This chassis piece carries the front of a heated rice tub (180 N) and the shutter below it. 1,500 a year; steam and wash water.

Datum: midway between the shutter pivots, on the shutter drive's mounting face; y rearward, z up, mm.
- Drive, behind: M4 at (±93, z −23 and 19); 14 mm bushes at x ±64, z 0.
- Side frames: x ±172; M4 from outside at y 12, z −5 and 15.
- Tub's spacer: underside z 37; M4 at (±96.5, y −106 and −54). Its chute passes down, x ±78, y −111 to −26.
- Outlet frame, from the front: tenons 1.8 × 16 at (±105, z 10); 10 mm wide snap arms at x ±116, top z 26.
- Rim: underside z 262; M4 at (±110, y −143).
- Covers, 4.2 screws from behind: (±160, z −3) at y 0; (±129, z 219), (±95, z 73) at y −132.
- M3 sensors: x 2, 16, 57, 71 at z 249, front; (87.5 and 101.5, y −92) under the tub.
- 25 mm cable grommet: (131, z 141), front.
- Mains switch: (−140, z −41), 22 mm wide, top z −24 at the wall; live tabs behind the wall, up to z −23. Fingers must not pass round it.

Shutter, tub and rim all need faces that stay true to each other, so I make them from one blank: 2 mm stainless 304, laser-cut and folded into a rear wall, a level deck, a front wall and a lip under the rim. Separate brackets would add joints between the shutter's bushes and the chute above them.

The deck's opening leaves 3 mm round the chute. Slots of 2.4 × 16.4 mm let the tenons in with little play and so place the outlet frame. The bush holes are reamed to 14 mm after folding. Short side flanges and the lip carry clinch nuts; flush studs hold the tub.

The rear wall runs 336 mm across, almost from frame to frame, and a 28 mm wide notch in its lower edge fits round the switch. That closes the way past the switch itself, but not the way over the wall: beyond x ±127 it stops at z 23. With the outlet frame off for washing, a hand can reach over the left shoulder, through a gap 45 mm wide, and the switch's live tabs lie only 46 mm further down. So I ask the switch's designer for a closed insulating boot, 1.5 mm thick, over the tabs, pushed on from behind and tied to the wires. With it the switch is 25 mm wide and its top lies at z −22 at the wall; the notch, which reaches up to z −21, leaves it 1.5 mm at each side and 1 mm above. The switch still lacks this boot, and must get it before this piece is made; a finger probe must then confirm it, with the outlet frame off.

CAD program (CadQuery, mm):

```python
"""Head plate. Shutter wall, deck for the well and front wall, in one fold. The shutter wall keeps fingers from the mains only together with a boot, which the switch still lacks.

The solid's origin lies 40 mm in front of the brief's datum and 53 mm above it. In the coordinates below, that datum is (0, -80, 889).
"""

import math
import cadquery as cq

SIDES = (-1, 1)
DRAFT = 1
PLATE = 2
CLEAR = {3: 3.4, 4: 4.5, 5: 5.5, 6: 6.6}
CLINCH = {3: (4.2, 6.3, 1.5), 4: (5.4, 7.9, 2)}  # self-clinching nuts: hole, body and height
STAND_D = 600
HEAD_Z = 942
RIM_TOP = 1152
RIM_T = 1.2
TOP_Z = 1222
SEAM_Y = -120
HOOD_Z = 876
SWITCH_X = -140
SWITCH_Z = 848
TENON = 16
UPRIGHT_X = 172
FRAME_TOP = RIM_TOP - RIM_T
HEAD_WALL_X = 148
HEAD_WALL_Y = -214
DECK_X = 108
DECK_Z = 926
SHUTTER_WALL_Y = -82
SWITCH_NOTCH = (28, 40)  # in the shutter wall, about the middle of the power switch, with room for its boot
SCREW_TIP_Y = -105
CHUTE_X = 78
CHUTE_FRONT = -191
CHUTE_REAR = SCREW_TIP_Y - 1
PIVOT_X = 64
PIVOT_Z = 889
OUTLET_Y = -192
OUTLET_X = 107
EAR_ZS = (874, 913)
SNAP_X = 116
SNAP_W = 10
SNAP_T = 4
SNAP_BARB = 2
RAIL_Z = 899
LEAF_BUSH = (12, 14, 6, 20)
GROMMET_AT, CABLE_GROMMET = (131, 1030), (25, 19, 30, 2)
MAGNET_XS = (0, 55)
REED_OFFSET, REED_PITCH = 9, 14  # a reed closes beside a magnet's axis, not on it
FRAME_REED_AT = (94.5, -172)


def tan(degrees):
    return math.tan(math.radians(degrees))


def both_sides(half):
    """Closes the right half of an outline with its mirror image."""
    return [*half, *[(-p[0], *p[1:]) for p in reversed(half) if p[0]]]


def outline(*points):
    """A polygon of (x, y) or (x, y, corner radius), counterclockwise."""
    sketch = cq.Sketch().polygon([p[:2] for p in (*points, points[0])])
    for x, y, radius in (p for p in points if len(p) == 3):
        sketch = sketch.vertices(cq.selectors.NearestToPointSelector((x, y, 0))).fillet(radius).reset()
    return sketch


def folded(path, thickness, radius):
    """The section of a sheet that lies to the left of a path, bent at each of its corners."""
    path = [cq.Vector(*p) for p in path]
    ways = [(b - a).normalized() for a, b in zip(path, path[1:])]
    near, far = [], []
    for i, p in enumerate(path):
        a, b = ways[max(i - 1, 0)], ways[min(i, len(ways) - 1)]
        q, turn = p + cq.Vector(-a.y - b.y, a.x + b.x) * (thickness / (1 + a.dot(b))), a.cross(b).z
        size = 3 if 0 < i < len(path) - 1 else 2
        near.append((p.x, p.y, radius + thickness * (turn > 0))[:size])
        far.append((q.x, q.y, radius + thickness * (turn < 0))[:size])
    return outline(*near, *reversed(far))


def holes(sheet, places, d):
    """Pins that cut holes through a sheet."""
    return cq.Workplane(sheet).pushPoints(places).circle(d / 2).extrude(PLATE)


HEAD_SCREWS = [(SHUTTER_WALL_Y + 14, z) for z in (884, 904)]
SURROUND_SCREWS = [(s * 160, 886) for s in SIDES]
COVER_SCREWS = [(s * x, z) for s in SIDES for x, z in ((129, 1108), (95, 962))]
DECK_STUDS = [(s * 96.5, y) for s in SIDES for y in (-186, -134)]
RIM_SCREWS = [(s * 110, -223) for s in SIDES]
SHUTTER_SCREWS = [(s * 93, z) for s in SIDES for z in (866, 908)]
REED_SCREWS = [(x + REED_OFFSET + s * REED_PITCH / 2, FRAME_TOP - 13) for x in MAGNET_XS for s in SIDES]
REED_STUDS = [(FRAME_REED_AT[0] + s * REED_PITCH / 2, FRAME_REED_AT[1]) for s in SIDES]


def snap_top(y):
    """The top of the shutter frame's snap arms, which rise by their draft."""
    return EAR_ZS[1] + (y - OUTLET_Y) * tan(DRAFT)


back, wing = SHUTTER_WALL_Y + PLATE, UPRIGHT_X - 2 * PLATE

# One face of each sheet, with the normal into the sheet
shutter_wall = cq.Plane.named("XZ", (0, back, 0))
head_wall = cq.Plane.named("XZ", (0, HEAD_WALL_Y + PLATE, 0))
deck = cq.Plane.named("XY", (0, 0, DECK_Z - PLATE))
rim = cq.Plane.named("XY", (0, 0, FRAME_TOP - PLATE))
side = cq.Plane.named("YZ", (UPRIGHT_X - PLATE, 0, 0))

# Folded sheet, trimmed to its front view
section = folded(
    [(back, 855), (back, DECK_Z), (HEAD_WALL_Y + PLATE, DECK_Z), (HEAD_WALL_Y + PLATE, FRAME_TOP), (HEAD_WALL_Y - 16, FRAME_TOP)],
    PLATE, PLATE,
)
front_view = outline(*both_sides([
    (wing - 10, 850), (wing, 865), (wing, 912), (127, 912, 3), (127, 920, 3), (DECK_X, 920, 1.5),
    (DECK_X, 965, 10), (HEAD_WALL_X, 1000, 10), (HEAD_WALL_X, TOP_Z),
]))
plate = (
    cq.Workplane("YZ", origin=(-wing, 0, 0))
    .placeSketch(section)
    .extrude(2 * wing)
    .intersect(cq.Workplane("XZ").placeSketch(front_view).extrude(STAND_D / 2))
)

# Notch for the power switch
plate = plate.cut(
    cq.Workplane("XZ")
    .center(SWITCH_X, SWITCH_Z)
    .rect(*SWITCH_NOTCH)
    .extrude(STAND_D / 2)
    .edges("|Y")
    .fillet(2)
)

# The way for the chute through the deck
chute_opening = outline(*both_sides([(CHUTE_X + 3, CHUTE_FRONT - 3, 5), (CHUTE_X + 3, CHUTE_REAR + 3, 5)]))
plate = plate.cut(cq.Workplane(deck).placeSketch(chute_opening).extrude(PLATE))

# Side flanges with their clinch nuts' holes
flange = (
    cq.Workplane("XY", origin=(UPRIGHT_X, SHUTTER_WALL_Y, HOOD_Z))
    .placeSketch(folded([(-2.5 * PLATE, 0), (0, 0), (0, 22)], PLATE, PLATE))
    .extrude(912 - HOOD_Z)
    .cut(holes(side, HEAD_SCREWS, CLINCH[4][0]))
)
plate = plate.union(flange).union(flange.mirror("YZ"))

# Slots for the shutter frame's tenons and snap arms
plate = plate.cut(
    cq.Workplane(shutter_wall)
    .pushPoints([(s * (OUTLET_X - 2), RAIL_Z) for s in SIDES])
    .rect(2.4, TENON + 0.4)
    .extrude(PLATE)
).cut(
    cq.Workplane(shutter_wall)
    .pushPoints([(s * SNAP_X, snap_top(back) - 3.7) for s in SIDES])
    .rect(SNAP_W + 1, SNAP_T + SNAP_BARB + 1.6)
    .extrude(PLATE)
)

# Holes for bushes, grommet, studs, clinch nuts and screws
plate = (
    plate.cut(holes(shutter_wall, [(s * PIVOT_X, PIVOT_Z) for s in SIDES], LEAF_BUSH[1]))
    .cut(holes(head_wall, [GROMMET_AT], CABLE_GROMMET[0]))
    .cut(holes(deck, DECK_STUDS, 4))
    .cut(holes(deck, REED_STUDS, 3))
    .cut(holes(shutter_wall, SHUTTER_SCREWS, CLINCH[4][0]))
    .cut(holes(rim, RIM_SCREWS, CLINCH[4][0]))
    .cut(holes(head_wall, REED_SCREWS, CLINCH[3][0]))
    .cut(holes(shutter_wall, SURROUND_SCREWS, CLEAR[4]))
    .cut(holes(head_wall, COVER_SCREWS, CLEAR[4]))
)

result = plate.translate((0, -SEAM_Y, -HEAD_Z))
```
